A pool cleaner's soft pulsing tube needs a rigid pipe that leads its water on toward the hose.

Measure from the pipe's lower end. The rubber outlet grips the first 13 mm: its socket is 27.6 mm across, with an inner lip 4 mm wide centred at 6 mm, 26.2 across, and it leads in from a 25 mm bore. A ring outside the rubber keeps the lip in.

From 33 mm up, the pipe stands in an outer tube whose bore narrows from 34.0 mm to 30.8 at 212 mm, then steps out to 32.2 and ends at 261. Stay central in it. The gap between the two carries suction back and must be at least 1.5 mm wide all along.

Flow is 8 m³/h, with leaves. The bore mustn't act as a nozzle toward the hose, as that holds the rubber open. The pipe rides a few millimetres to and fro with each pulse. 50,000 a year.

The bore settles this part. It starts at 25 mm, to match the rubber, narrows to 22.5 and opens again to 24.3, so it doesn't end as a nozzle. That shape also suits moulding in ABS: two cores meet at the narrowest place and each draws out of its own end. At 8 m³/h the water runs at 5.6 m/s there.

The lower end is 29 mm across, 0.7 mm a side more than the rubber's socket, and has a groove 0.7 deep and 4 wide for the lip. Grip and lip together hold against the pulses.

Beyond the rubber the wall thins to 1.5 mm, to leave room for the suction gap, which is 2 mm at its narrowest. Four thin ribs at each of two places centre the pipe with 0.3 mm of play, so it can slide with the pulses. Their ends slope, which eases the pipe into the tube. It is 236 mm long and ends inside the hose end.

The part in CadQuery (millimetres):

```python
"""Inner pipe. Its lower end stands at z = 172, so heights here are 172 mm more than those measured from that end."""

import math
import cadquery as cq

LONG_SLOPE = math.tan(math.radians(0.52))  # draft on long cores
RUN_PLAY = 0.3  # where pieces turn or slide in sandy water
OUTLET_END = 185
RING_AT = 178
RING_W = 4
PIPE_START, PIPE_CORES_MEET, PIPE_END = 172, 310, 408
PIPE_R, PIPE_BORE_R, PIPE_WALL, PIPE_GROOVE = 14.5, 12.5, 1.5, 0.7
PIPE_RIBS, PIPE_RIB_T, PIPE_RIB_L, PIPE_RIB_AT = 4, 1.4, 20, (268, 370)
TUBE_BORE_R = 15.4
TUBE_CORES_MEET = 384


def tube_bore(along):
    return TUBE_BORE_R + (TUBE_CORES_MEET - along) * LONG_SLOPE


def pod(side):
    """A solid of revolution about z whose side runs through (radius, z)."""
    points = [(0, side[0][1]), *side, (0, side[-1][1])]
    return cq.Workplane("XZ").polyline(points).close().revolve(360, (0, 0, 0), (0, 1, 0))


PIPE_WAIST_R = PIPE_BORE_R - (PIPE_CORES_MEET - PIPE_START) * LONG_SLOPE
PIPE_BORE = [
    (PIPE_BORE_R, PIPE_START),
    (PIPE_WAIST_R, PIPE_CORES_MEET),
    (PIPE_WAIST_R + (PIPE_END - PIPE_CORES_MEET) * LONG_SLOPE, PIPE_END),
]

low, high = RING_AT - RING_W / 2, RING_AT + RING_W / 2
pipe = pod([
    (PIPE_R - 0.4, PIPE_START),
    (PIPE_R, PIPE_START + 1),
    (PIPE_R, low),
    (PIPE_R - PIPE_GROOVE, low),
    (PIPE_R - PIPE_GROOVE, high),
    (PIPE_R, high),
    (PIPE_R, OUTLET_END),
    *[(r + PIPE_WALL, z) for r, z in PIPE_BORE[1:]],
])

# Ribs centre it in the outer tube and leave the suction gap between the two open
for at in PIPE_RIB_AT:
    tip = tube_bore(at + PIPE_RIB_L / 2) - RUN_PLAY
    rib = (
        cq.Workplane("XZ")
        .polyline([
            (PIPE_WAIST_R, at - PIPE_RIB_L / 2 - 4),
            (tip, at - PIPE_RIB_L / 2),
            (tip, at + PIPE_RIB_L / 2),
            (PIPE_WAIST_R, at + PIPE_RIB_L / 2 + 10),
        ])
        .close()
        .extrude(PIPE_RIB_T / 2, both=True)
    )
    for k in range(PIPE_RIBS):
        pipe = pipe.union(rib.rotate((0, 0, 0), (0, 0, 1), k * 360 / PIPE_RIBS))

result = pipe.cut(pod(PIPE_BORE))
```
